A camera head swings on two 12 mm steel pins between upright plates. On its left side there is a gap to fill, so that the head cannot wander sideways.

Along the pin, the gap runs from a flat aluminium boss, 32 x 44 mm and centred on the pin, to the 22 mm flange of an acetal bush: 8.5 mm with the head centred. About half a millimetre of play should stay. The head turns 60 degrees at up to 35 degrees a second, under water and without grease.

If the vehicle lies on its side, the head's 6.3 kg rests here, and a 3 g knock makes that 190 N. The corner of a fixed block comes within 34 mm of the pin's axis. One piece.

A plain disc turned from PVC is enough: it needs no grease, does not corrode, and will not mark the aluminium boss.

It is 8 mm thick, which leaves the wanted 0.5 mm of play in the 8.5 mm gap. The 12.2 mm bore slips over the 12 mm pin. At 64 mm across it covers the whole boss, whose corners lie 27 mm from the axis, and still passes the fixed block's corner with 2 mm to spare.

The bush's flange touches it on a ring from about 13 to 22 mm, some 240 mm². The 190 N knock gives 0.8 MPa there, which PVC bears easily. Both faces are alike, with broken edges at bore and rim, so it cannot be fitted the wrong way round.

The part in FreeCAD (millimetres):

```python
"""Pivot spacer."""

import FreeCAD as App
import Part
from FreeCAD import Vector

EDGE = 0.5
WHEEL_W = 8
SPACER_D = 64
BUSH_BORE = 12.2


def rims(shape, diameter):
    """The circular edges of a round piece at a diameter."""
    return [e for e in shape.Edges
            if isinstance(e.Curve, Part.Circle) and abs(e.Curve.Radius - diameter / 2) < 1e-6]


spacer = Part.makeCylinder(SPACER_D / 2, WHEEL_W)
spacer = spacer.cut(Part.makeCylinder(BUSH_BORE / 2, WHEEL_W + 2, Vector(0, 0, -1)))
spacer = spacer.makeChamfer(1, rims(spacer, SPACER_D))
spacer = spacer.makeChamfer(EDGE, rims(spacer, BUSH_BORE))

result = spacer
Part.show(result)
```
